The belt and spindle of a balancing machine are enclosed by a casing 1100 mm long, 800 deep and 657 high. This is its front, which also gives the fitter's hands a way in to belt, sensors and grease nipples.

Measure from the middle of its lower edge, right and up, seen from the front. It stands on the base's machined rim, 38 mm wide, with M6 threads 20 mm behind the face at -400, 0 and +420. A 3 mm cover lies on top, held by M4 screws 20 mm behind the face at ±530 and ±183. End walls and three cross bearers are welded to its inside. A service panel of 450 x 400 closes the way in. Its centre is at 210 right, 325 up, and its eight M5 screws stand at ±210 and ±185 from there, at corners and mid-sides.

Load: half the 21 kg cover and a 42 kg rotor, the heaviest that the machine takes, set down on it, about 515 N. Workshop dust, 5 to 40 °C; 60 a year.

At 60 a year, sheet cut by laser and folded needs no tooling of its own. The wall is a channel of 1.5 mm DC01, 1100 long and 657 high, powder coated once the casing is welded.

Flanges of 35 mm at top and bottom stiffen the long edges. The lower one fits on the 38 mm rim, and the upper one gives the cover a flat seat. The load of 515 N is slight even beside the service opening, where 710 mm of the length is left: 515 / (710 x 1.5) = 0.5 N/mm².

The service opening is 390 x 340 mm with corners of 15 mm radius, so the panel laps it by 30 all round and its screws stand 15 mm outside the edge.

Holes of 6.4 and 5.4 mm take clinch nuts for the M5 and M4 screws, because 1.5 mm of sheet holds only about two threads. The holes for the M6 screws are 7 mm, which leaves some play to line the welded casing up with the base.

The model, in OpenSCAD:

```openscad
// Front wall.

$fn = 96;

eps = 0.01;

CLINCH_HOLE_M4 = 5.4;
CLINCH_HOLE_M5 = 6.4;
SHEET = 1.5;

BED_L = 1100;
BED_RIGHT = 405;
BED_X = BED_RIGHT - BED_L / 2;
BASE_Z = 50;  // height of the levelling feet
BASE_H = 150;
DECK_Z = BASE_Z + BASE_H;
COVER_T = 3;
TOP_Z = DECK_Z + 660;
WALL_H = TOP_Z - COVER_T - DECK_Z;
WALL_FLANGE = 35;
SCREW_INSET = 20;
LONG_TOP_SCREWS = [SCREW_INSET - BED_L / 2, -BED_L / 6, BED_L / 6, BED_L / 2 - SCREW_INSET];
LONG_FOOT_SCREWS = [-400, 0, 420];
PANEL_W = 450;
PANEL_H = 400;
PANEL_R = 15;
PANEL_X = 65;
PANEL_Z = 525;
PANEL_SCREWS = [for (u = [-210, 0, 210], v = [-185, 0, 185]) if (u != 0 || v != 0) [u, v]];
PANEL_LAP = 30;

// Rectangle with rounded corners, its low corner at the origin.
module rounded(w, h, r) {
    translate([r, r])
        offset(r = r)
            square([w - 2 * r, h - 2 * r]);
}

// Section of the channel, bent at each corner with an inside radius of t.
module folded(flange, h, t = SHEET) {
    intersection() {
        difference() {
            rounded(2 * flange, h, 2 * t);
            translate([t, t])
                rounded(2 * flange, h - 2 * t, t);
        }
        square([flange, h]);
    }
}

// Holes up through a flange whose underside is at z.
module drill(xs, z, d) {
    for (x = xs)
        translate([x, SCREW_INSET, z - eps])
            cylinder(d = d, h = SHEET + 2 * eps);
}

// A channel with its face at y = 0.
module long_wall() {
    difference() {
        rotate([90, 0, 90])
            linear_extrude(BED_L, center = true)
                folded(WALL_FLANGE, WALL_H);
        drill(LONG_TOP_SCREWS, WALL_H - SHEET, CLINCH_HOLE_M4);
        drill(LONG_FOOT_SCREWS, 0, 7);
    }
}

// The opening that a panel of this size covers, with the holes for its clinch nuts.
module access(x, z, width, height, screws) {
    translate([x - BED_X, SHEET + eps, z - DECK_Z])
        rotate([90, 0, 0])
            linear_extrude(SHEET + 2 * eps) {
                w = width - 2 * PANEL_LAP;
                h = height - 2 * PANEL_LAP;
                translate([-w / 2, -h / 2])
                    rounded(w, h, PANEL_R);
                for (p = screws)
                    translate(p)
                        circle(d = CLINCH_HOLE_M5);
            }
}

difference() {
    long_wall();
    access(PANEL_X, PANEL_Z, PANEL_W, PANEL_H, PANEL_SCREWS);
}
```
